Small part, tight job: keep a mitre gear at its right distance from its bearing, so that the teeth mesh with the correct backlash.

The gear is pushed onto a 20 mm ground shaft. Measured from the mitre gears' crossing point, the back of its hub must lie at 40.0 mm, and the bearing's inner ring begins at 44.0 mm. The hub is 32 mm across. The bearing's inner ring is 27 mm outside; beyond that are its seal and its standing outer ring, which must not be touched. The shaft's seat measures 20.012 mm.

The gear thrusts toward the bearing with up to 300 N at 3,650 rpm, in an oil bath. Each robot has two such places, so we need 600 a year.

A plain ring, 4 mm long, fills the gap. Its length is what sets the gear's place, so the ring is bored and parted off the bar and then ground to length. Grinding also makes the faces parallel, and the gear won't be tilted when it is pressed home.

Outside it is 26 mm. That stays 0.5 mm inside the edge of the 27 mm inner ring all round, so it can't rub on the seal. The 20.1 mm bore slides over the ground seat without marking it; the ring needs no fit of its own, because gear and bearing clamp it.

The face left over is π/4 x (26² − 20.1²) = 214 mm². 300 N on it is 1.4 MPa, so strength decides nothing. C45 bar turns and grinds well and needs no hardening.

The model, in build123d:

```python
"""A6 mitre spacer."""

import math
from functools import cache
from build123d import *

CARTRIDGES = {"left": dict(d=60, flange=92, circle=76, screw=6, start=44, end=100), "right": dict(d=85, flange=110, circle=98, screw=5, start=75, end=165)}
LARGE_MITRE, SMALL_MITRE = dict(teeth=32, face=13, hub=58, back=66), dict(teeth=20, face=10, hub=32, back=40)
A6_BEARING = 86
MITRE_SPACER = (20.1, 26)
MITRE_SPACERS = {"A5 mitre spacer": (LARGE_MITRE["back"], CARTRIDGES["right"]["start"]), "A6 mitre spacer": (SMALL_MITRE["back"], CARTRIDGES["left"]["start"]),
                 "A6 input spacer": (SMALL_MITRE["back"], A6_BEARING)}  # from a gear's back to its bearing: they set the mounting distance and take the thrust


def outline(corners):
    """A flat face through corners (x, y); a third number rounds that corner."""
    points, ends = [Vector(*c[:2]) for c in corners], []
    for k, corner in enumerate(corners):
        at = points[k]
        if len(corner) < 3:
            ends.append([at])
            continue
        a, b = (points[k - 1] - at).normalized(), (points[(k + 1) % len(points)] - at).normalized()
        half = math.radians(a.get_angle(b)) / 2
        ends.append([at + a * (corner[2] / math.tan(half)), at + (a + b).normalized() * (corner[2] / math.sin(half) - corner[2]), at + b * (corner[2] / math.tan(half))])
    arcs = [Edge.make_three_point_arc(*e) for e in ends if len(e) == 3]
    lines = [Edge.make_line(p[-1], q[0]) for p, q in zip(ends, ends[1:] + ends[:1]) if (p[-1] - q[0]).length > 1e-6]
    return Face(Wire(arcs + lines))


def turn(corners, on=Plane.XY, mode=Mode.ADD):
    """Revolves corners (radius, height) about the plane's normal."""
    revolve(outline(corners).moved(on.location * Plane.XZ.location), Axis(on.origin, on.z_dir), mode=mode)


def band(inner, outer, z0, z1, mode=Mode.ADD):
    turn([(inner / 2, z0), (outer / 2, z0), (outer / 2, z1), (inner / 2, z1)], mode=mode)


@cache
def make_a6_mitre_spacer():
    return make_sleeve(*MITRE_SPACER, *MITRE_SPACERS["A6 mitre spacer"])


def make_sleeve(inner, outer, z0, z1):
    with BuildPart() as sleeve:
        band(inner, outer, z0, z1)
    return sleeve.part


result = make_a6_mitre_spacer()
```
